- The moving platform of a delta robot: six rods carry it, and a turning tool flange hangs in its middle.
- Datum: centre, in the plane of the six ball joints.
- Ball studs: M8, in three pairs at 120°. Each pair lies 55 mm out, with seats 37 mm to either side facing outward. A stud reaches 11 mm in.
- Rod load: up to 500 N at each ball, 19 mm beyond its seat.
- Bearing: 78 mm outside, 10 mm wide, its top 6.5 mm above the datum. It goes in from below, and a ring with six M4 screws on a 90 mm circle, 39° to either side of each pair's line, clamps it.
- The bearing carries 15 kg at 10 m/s².
- Directly over food; stainless studs and bearing, wet daily.
- 120 a year.

Every gram here costs payload, yet the part sits wet against stainless steel over food. Titanium grade 2 weighs 44% less than stainless, and unlike aluminium it doesn't corrode against the studs and the bearing. It is milled from plate, and the six stud threads are cut in one jig because they set the joints' geometry.

The plate is 16 mm thick, centred on the balls' plane, so the rods don't pull it out of level. That leaves 4 mm of metal above and below each M8 thread. Six short lugs carry one stud each, and the outline is cut back between them.

The 78 mm bore is open below and ends at a lip above with a 74 mm opening. The lip is only 1.1 mm thick. It can be, because the payload's weight pulls the bearing down onto the clamping ring; the lip takes the clamping force, and some tilting load when the payload is accelerated sideways. The ring's M4 threads leave 4 mm of wall to the bore.

The model, in FreeCAD:

```python
"""Platform."""

import math
import FreeCAD as App
import Part
from FreeCAD import Vector

WRIST_R = 55
PITCH = {3: 0.5, 4: 0.7, 5: 0.8, 6: 1, 8: 1.25, 16: 2}
LEAD = 0.5  # lead-in chamfer
STUD_Y = 37
STUD_THREAD = 11
PLATFORM_T, PLATFORM_SIDE, LUG_X, LUG_Y, LUG_ROOT = 16, 50, 63, 20, 44
BEARING_D = 78
BEARING_TOP = 6.5
LIP_D = 74
RETAINER_CIRCLE, RETAINER_TURN, RIM_D, RIM_DEPTH = 90, 39, 82, 0.4


def polar(r, angle):
    return r * math.cos(math.radians(angle)), r * math.sin(math.radians(angle))


def turned(v, angle):
    """The vector turned about the z axis."""
    return App.Rotation(Vector(0, 0, 1), angle).multVec(v)


def turned_by(corners, angles):
    """The corners repeated about the origin."""
    return [(turned(Vector(x, y, 0), a), r) for a in angles for x, y, r in corners]


def outline(corners):
    """A closed face through corners (point, radius), each rounded to its radius."""
    arcs = []
    for i, (p, r) in enumerate(corners):
        u = (corners[i - 1][0] - p).normalize()
        v = (corners[(i + 1) % len(corners)][0] - p).normalize()
        half_angle = u.getAngle(v) / 2
        reach = r / math.tan(half_angle)
        middle = p + (u + v).normalize() * (r / math.sin(half_angle) - r)
        arcs.append((p + u * reach, middle, p + v * reach))
    edges = []
    for i, (start, middle, end) in enumerate(arcs):
        edges.append(Part.Arc(start, middle, end).toShape())
        edges.append(Part.LineSegment(end, arcs[(i + 1) % len(arcs)][0]).toShape())
    return Part.Face(Part.Wire(edges))


def tapped(d, depth, at, way):
    """A blind thread going in from a face that looks along way, and the two pitches of drilled hole below it."""
    core = round(d - PITCH[d] + 0.01, 1) / 2
    thread = Part.makeCylinder(d / 2, depth, at, way * -1)
    return thread.fuse(Part.makeCylinder(core, depth + 2 * PITCH[d], at, way * -1))


RETAINER_SCREWS = [polar(RETAINER_CIRCLE / 2, a + side * RETAINER_TURN) for a in (0, 120, 240) for side in (-1, 1)]
WRISTS = [(turned(Vector(WRIST_R, side * STUD_Y, 0), a), turned(Vector(0, side, 0), a))
          for a in (0, 120, 240) for side in (-1, 1)]


def platform_outline():
    half = [(PLATFORM_SIDE, LUG_Y - 6, 6), (LUG_X, LUG_Y + 1, 3), (LUG_X, STUD_Y, 1), (LUG_ROOT, STUD_Y, 10)]
    return outline(turned_by([(x, -y, r) for x, y, r in half[::-1]] + half, (0, 120, 240)))


top, seat = PLATFORM_T / 2, BEARING_D / 2
platform = platform_outline().translated(Vector(0, 0, -top)).extrude(Vector(0, 0, PLATFORM_T))
platform = platform.makeChamfer(0.8, [e for e in platform.Edges if e.CenterOfMass.z > top - 0.01])
platform = platform.cut([
    Part.makeCone(seat + LEAD, seat, LEAD, Vector(0, 0, -top)),
    Part.makeCylinder(seat, top + BEARING_TOP, Vector(0, 0, -top)),
    Part.makeCylinder(LIP_D / 2, PLATFORM_T, Vector(0, 0, -top)),
    Part.makeCylinder(RIM_D / 2, RIM_DEPTH, Vector(0, 0, top - RIM_DEPTH)),
])
platform = platform.cut([Part.makeCylinder(4 / 2, PLATFORM_T + 2, Vector(x, y, -top - 1)) for x, y in RETAINER_SCREWS])
platform = platform.cut([tapped(8, STUD_THREAD + 2, at, way) for at, way in WRISTS])

result = platform
Part.show(result)
```
